- A finger grip for lifting a stainless work tray out of a biosafety cabinet.
- Stands on the floor of the tray's dish: 1.5 mm sheet with a 5.5 mm hole. The dish is 12 mm deep.
- Datum: hole centre, upper face of the floor. The dish's sides begin to rise about 21 mm away.
- Lifts 75 N if the user takes the tray by one grip alone, with gloved fingers.
- No liquid may pass through the hole.
- Wiped with 70% ethanol and bleach; autoclaved with the tray.
- Quantity: 4,000 a year, two on each tray.

Autoclaving points to stainless steel, and 304 is enough for it. Bleach pits 304 if it stays on, so it must be wiped off with water each time, and always before autoclaving. A round grip with a blind thread is a simple job for a bar lathe.

The head is 19 mm across and 7 thick, on a 10 mm neck, so fingers get a 4.5 mm ledge all round. Its underside is 17 mm above the knob's foot, clear of the 12 mm dish, so a gloved finger can hook under it. Both rims of the head are rounded 2 mm, for gloves and for wiping.

The knob is held from below by an M5 x 12 screw. A bonded washer of 10 x 1 mm under the neck seals the hole, and the neck matches its diameter. After the 1.5 mm floor and the washer, 9.5 mm of screw is left. The thread is 12.5 mm deep, so the screw tightens before it bottoms, and being blind it leaves no second leak path.

CAD program (OpenSCAD, mm):

```openscad
// Tray knob. z = 0 is its foot, which stands on the 1 mm washer:
// 1 mm above the upper face of the tray's floor.

$fn = 96;

KNOB_D = 19;
KNOB_NECK = 10;
KNOB_H = 24;
KNOB_HEAD = 7;
HEAD_FILLET = 2;
eps = 0.01;

module disc(d, z0, z1) {
    translate([0, 0, z0])
        cylinder(d = d, h = z1 - z0);
}

// disc with both rims rounded to radius r
module rounded_disc(d, z0, z1, r) {
    translate([0, 0, z0])
        rotate_extrude()
            intersection() {
                square([d / 2, z1 - z0]);
                offset(r = r) offset(delta = -r)
                    translate([-d / 2, 0])
                        square([d, z1 - z0]);
            }
}

difference() {
    union() {
        // the neck ends inside the head
        disc(KNOB_NECK, 0, KNOB_H - KNOB_HEAD / 2);
        rounded_disc(KNOB_D, KNOB_H - KNOB_HEAD, KNOB_H, HEAD_FILLET);
    }
    disc(5, -eps, 12.5);
    disc(4.2, -eps, 15.5);
}
```
